A work lamp with its guard, 0.6 kg together, stands beside a vehicle's hull on this arm and may be knocked or leaned on with 500 N at the guard's outer edge, 133 mm from the flank. From the hull's flank and the level of the guard's underside, the lamp has two M5 threads, 54 and 90 mm out, and its 4 mm armoured lead comes down between them at 72; the flank has two M6 threads 33 below that level, 11 to each side of the lamp's line, and a hole for the lead 22 below it. The vehicle's track runs under the arm, the top of its tread 57 below that level. Rain, heat and hose jets reach it; 80 are made a year.

The arm is an angle, milled from 6061-T6 with its profile in one setting: a top 100 mm long and 10 thick, a foot 43 high and 13 thick, both 44 wide. An 8 mm fillet joins them. Where it ends, the 500 N acts 112 mm away: 56 N m on 733 mm³, 76 MPa.

The foot's M6 screws sit low, clear of the fillet and the lead, so they have only 10 mm of leverage over the lower edge. The same push loads each with 500 × 133/10/2 = 3.3 kN, which an M6 holds, and bends the foot there with 66.5 N m on about 680 mm³, 98 MPa. Their heads are sunk 5 mm.

The lead drops through an 11 mm hole between the lamp's screws and enters the hull through a 6.6 mm hole in the foot. It is exposed only under the arm, but there the track's tread passes 33 mm below it and can throw up stones or catch a slack loop. Its armour takes small stones, and it must be drawn straight before its gland in the hull is tightened; a branch carried on the tread can still tear it.

The part in CadQuery (millimetres):

```python
"""Lamp arm. The face on the hull lies on x = 0, the top on z = 0."""

import cadquery as cq

CLEAR = {3: 3.4, 4: 4.5, 5: 5.5, 6: 6.6, 8: 9, 10: 11, 12: 13}
COUNTERBORE = {3: 6.2, 4: 7.6, 5: 9.5, 6: 11, 8: 14}
HULL_X = 207
LAMP_X = 279
LAMP_SCREWS = [(-18, 56), (18, 56)]
ARM_W, ARM_L, ARM_T, ARM_FOOT, ARM_H, ARM_SUNK, ARM_SCREWS = 44, 100, 10, 13, 43, 5, [(-11, -33), (11, -33)]
LEAD_DROP = 22

foot = cq.Workplane("YZ", origin=(ARM_FOOT, 0, 0))
top = cq.Workplane("XY")

arm = (
    cq.Workplane("XZ")
    .polyline([(0, 0), (0, -ARM_H), (ARM_FOOT, -ARM_H), (ARM_FOOT, -ARM_T), (ARM_L, -ARM_T), (ARM_L, 0)])
    .close()
    .extrude(ARM_W / 2, both=True)
    .edges("|Y")
    .edges(cq.selectors.NearestToPointSelector((ARM_FOOT, 0, -ARM_T)))
    .fillet(8)
)
arm = (
    arm.copyWorkplane(foot)
    .pushPoints(ARM_SCREWS)
    .cboreHole(CLEAR[6], COUNTERBORE[6], ARM_SUNK, ARM_FOOT)
)
arm = (
    arm.copyWorkplane(top)
    .pushPoints([(LAMP_X - HULL_X + x, 0) for x, _ in LAMP_SCREWS])
    .hole(CLEAR[5], ARM_T)
)
arm = arm.copyWorkplane(top).pushPoints([(LAMP_X - HULL_X, 0)]).hole(CLEAR[10], ARM_T)
arm = arm.copyWorkplane(foot).pushPoints([(0, -LEAD_DROP)]).hole(CLEAR[6], ARM_FOOT)

result = arm
```
